Needed: the outer wall of a toy's small gear case. It supports two gear pins and the wheel's axle. Datum: the axle's centre, and for depth the ends of two posts, outward positive. Coordinates are (rearward, up).

- Posts: 4.8 mm across, at (−14.5, 1) and (20, 11), for 2.3 mm tapping screws.
- Pins: 1.5 mm steel, ending at +0.2 mm. First at (6.1, 13.2), its gear ending at −3.7 mm. Second at (9.6, 3.6), its gear ending at −1.4 mm.
- Axle: a 2.8 mm steel journal. The gear's hub ends at −0.55 mm and the wheel's hub starts at +1.4 mm.
- A guard on the case, a trough under the axle, ends at −0.5 mm and should be covered. There it follows a circle 19.4 mm across round the axle, but only from about 5 mm below the axle's centre downward.
- Loads: 1.2 N on the wheel, at +4.35 mm, and 5 N between the last gears.
- Greased, no other lubrication for life. 200,000 a year.

Between the gear's hub and the wheel's there is 1.95 mm, so the plate is 1.6 mm thick and leaves running play on both sides. It is acetal, because the steel axle runs straight in it: a 2.95 mm hole for the 2.8 mm journal. Wheel and last gear together put at most about 5 N on that bearing, or 5/(2.8 × 1.6) = 1.1 MPa, so no bush is needed.

The two gears end at different depths. Each pin therefore gets its own boss, 3.2 mm across at its end, one 3.15 mm long and the other 0.85. They support the pins close to the gears and leave 0.15 mm of end play.

Shallow conical seats, 0.4 mm deep, centre the plate on the posts, so the gear centres don't depend on loose screw holes. Round the axle the outline widens to a 19.4 mm disc that covers the guard.

The model, in CadQuery:

```python
"""Gear plate. x points outward, y rearward and z up; the axle's centre is at y = 0, z = 11, and the posts end at x = 42.3."""

from math import cos, radians, sin, tan
import cadquery as cq

SLIM_DRAFT = 0.6
CLEAR = 2.5
BOSS = 4.8
MODULE = 0.5
PINION_TEETH = 9
WHEEL_TEETH = 32
CENTRES = MODULE * (PINION_TEETH + WHEEL_TEETH) / 2
TYRE_D = 22
AXLE = (0, TYRE_D / 2)
TRAIN_ANGLES = (20.5, 110)  # from each axis to the next: axle, second gear, first gear
GEAR_2, GEAR_1 = [
    (
        AXLE[0] + CENTRES * sum(cos(radians(a)) for a in TRAIN_ANGLES[:n]),
        AXLE[1] + CENTRES * sum(sin(radians(a)) for a in TRAIN_ANGLES[:n]),
    )
    for n in (1, 2)
]
GEAR_X = 34.2
GEAR_L = 4.4
GEAR_STEP = 2.3
END_PLAY = 0.15
PIN_D, PIN_L, PIN_X, PIN_BOSS, PLAY = 1.5, 10, 32.5, 3.2, 0.15
PLATE_X, PLATE_T, PLATE_POSTS = 41.9, 1.6, [(-14.5, 12), (20, 22)]
JOURNAL_D = 2.8
GUARD_R = 9.8


def peg(at, way, d, length, draft=SLIM_DRAFT):
    """A boss or a hole, d across at its start, which narrows by the draft; a negative draft widens it."""
    return cq.Solid.makeCone(d / 2, d / 2 - length * tan(radians(draft)), length, cq.Vector(*at), cq.Vector(*way))


def pilot(at, depth, d):
    """A cored blind hole with its lead-in, here for a gear pin."""
    return turned(at, [(0, 0), (d / 2 + 0.25, 0), (d / 2, 0.3), (d / 2 - depth * tan(radians(SLIM_DRAFT)), depth), (0, depth)])


def turned(at, profile):
    """A solid of revolution along x from corners (radius, height)."""
    return cq.Workplane("XY", origin=at).polyline([(h, r) for r, h in profile]).close().revolve(360, (0, 0, 0), (1, 0, 0))


gear_end = GEAR_X + GEAR_L + END_PLAY
(y0, z0), (y1, z1) = PLATE_POSTS
plate = (
    cq.Workplane("YZ", origin=(PLATE_X, 0, 0))
    .polyline([
        (y0 - 3.6, z0 + 3),
        (y0 - 3.6, z0 - 3.6),
        (-6, 6.2),
        (8, 6.2),
        (y1 + 3.4, z1 - 3),
        (y1 + 3.4, z1 + 3.6),
        (GEAR_1[0] - 3, GEAR_1[1] + 4),
    ])
    .close()
    .extrude(PLATE_T)
    .edges("|X")
    .fillet(2.5)
)
plate = plate.union(cq.Workplane("YZ", origin=(PLATE_X, *AXLE)).circle(GUARD_R - 0.1).extrude(PLATE_T))

for axis, end in ((GEAR_1, gear_end), (GEAR_2, gear_end + GEAR_STEP)):
    plate = plate.union(cq.Workplane(obj=peg((end, *axis), (1, 0, 0), PIN_BOSS, PLATE_X - end, -SLIM_DRAFT)))
    plate = plate.cut(pilot((end, *axis), PIN_X + PIN_L + 0.05 - end, PIN_D + 0.08))

r = (JOURNAL_D + PLAY) / 2
plate = plate.cut(turned((PLATE_X, *AXLE), [(0, 0), (r + 0.25, 0), (r, 0.25), (r, PLATE_T), (0, PLATE_T)]))

for post in PLATE_POSTS:
    plate = plate.cut(cq.Workplane(obj=peg((PLATE_X + 0.4, *post), (-1, 0, 0), BOSS + 0.1, 0.4, -20)))
plate = plate.cut(cq.Workplane("YZ", origin=(PLATE_X, 0, 0)).pushPoints(PLATE_POSTS).circle(CLEAR / 2).extrude(PLATE_T))

result = plate
```
